At the foot of each vertical lead screw in a laboratory dispenser, a shelf steadies the screw's end, carries the drive's lower stop and holds its home switch. With the screw's axis as datum, two ribs stand at x = ±47.5, with M4 screws at y = -21 and 17 and one 4 mm pin at y = 0, pressed into the shelf and free along y in a slot in the left rib; an upright's flat face is at y = -30. The lower bearing is 22 x 7 mm on an 8 mm journal and must float axially, since thrust is taken at the top. The stop is an M5 screw at y = -23.5, hit with up to 1000 N; the switch has M3 screws at x = 39.3, y = ±9.5. Two per machine make 300 a year.

A plain plate does all three jobs: 95 x 53 x 10 mm, milled from 6061-T6. It butts on the upright, which sets its depth, and the single pin sets its height, so nothing is located twice.

The 22 mm seat is 8 deep for a 7 mm bearing. That leaves 1 mm below the outer ring, so the bearing can follow the screw's length. A 19 mm bore runs on through and leaves a ledge under the ring.

The 10 mm must also carry the stop. Take 1000 N at mid-span between the ribs, carried only by the 19 mm strip in front of the bearing, less the 5 mm screw hole. The stress is 1000 x 95 / 4 over 14 x 10² / 6, or 102 MPa, well under the alloy's yield of about 240 MPa.

The rib screws enter the ends at half thickness. The switch and stop threads go right through, so they are quick to tap.

The model, in CadQuery:

```python
"""Tail shelf."""

import cadquery as cq

SIDES = (-1, 1)
PITCH = {2.5: 0.45, 3: 0.5, 4: 0.7, 5: 0.8, 6: 1.0, 8: 1.25}
DOWEL_D = 4
DOWEL_L = 12
DOWEL_TIGHT = 3.98
OPENING_HALF = 47.5
UPRIGHT_Y = 31
UPRIGHT_T = 12
UPRIGHT_BACK = UPRIGHT_Y + UPRIGHT_T
SCREW_Y = 73
TAIL_T = 10
SHELF_BACK = 96
SHELF_SCREW_Y = (52, 90)
ARM_HALF = 22
STOP_Y = 49.5
SENSOR_HOLES = ((-9.5, -15.5), (9.5, -15.5))
SENSOR_GAP = 1.8


def side_plane(s, thickness):
    """The left (-1) or right (1) end of a shelf, facing out, with x along the shelf's y."""
    return cq.Workplane(cq.Plane(origin=(s * OPENING_HALF, 0, thickness / 2), xDir=(0, 1, 0), normal=(s, 0, 0)))


def shelf(thickness, back=SHELF_BACK):
    """A plate between the ribs, drawn about its lead screw. It butts on the upright, and is pinned to the left rib only."""
    body = cq.Workplane("XY", origin=(0, UPRIGHT_BACK - SCREW_Y, 0)).box(
        2 * OPENING_HALF, back - UPRIGHT_BACK, thickness, centered=(True, False, False)
    )
    d, engaged = 4, 8
    for s in SIDES:
        body = (
            body.copyWorkplane(side_plane(s, thickness))
            .pushPoints([(y - SCREW_Y, 0) for y in SHELF_SCREW_Y])
            .cboreHole(d - PITCH[d], d, engaged + 1.6 * PITCH[d], depth=engaged + 3.4 * PITCH[d])
        )
    return (
        body.copyWorkplane(side_plane(-1, thickness))
        .pushPoints([(0, 0)])
        .cskHole(DOWEL_TIGHT, DOWEL_D + 0.6, 90, depth=DOWEL_L / 2 + 1)
    )


top = cq.Workplane("XY", origin=(0, 0, TAIL_T))

result = (
    shelf(TAIL_T)
    # 608 bearing, floating
    .copyWorkplane(top)
    .pushPoints([(0, 0)])
    .cboreHole(19, 22, 8)
    .faces(">Z")
    .edges("%CIRCLE")
    .chamfer((23 - 22) / 2)
    .copyWorkplane(top)
    .pushPoints([(0, STOP_Y - SCREW_Y)])
    .hole(5)
    .copyWorkplane(top)
    .pushPoints([(ARM_HALF + SENSOR_GAP - v, u) for u, v in SENSOR_HOLES])
    .hole(3)
)
```
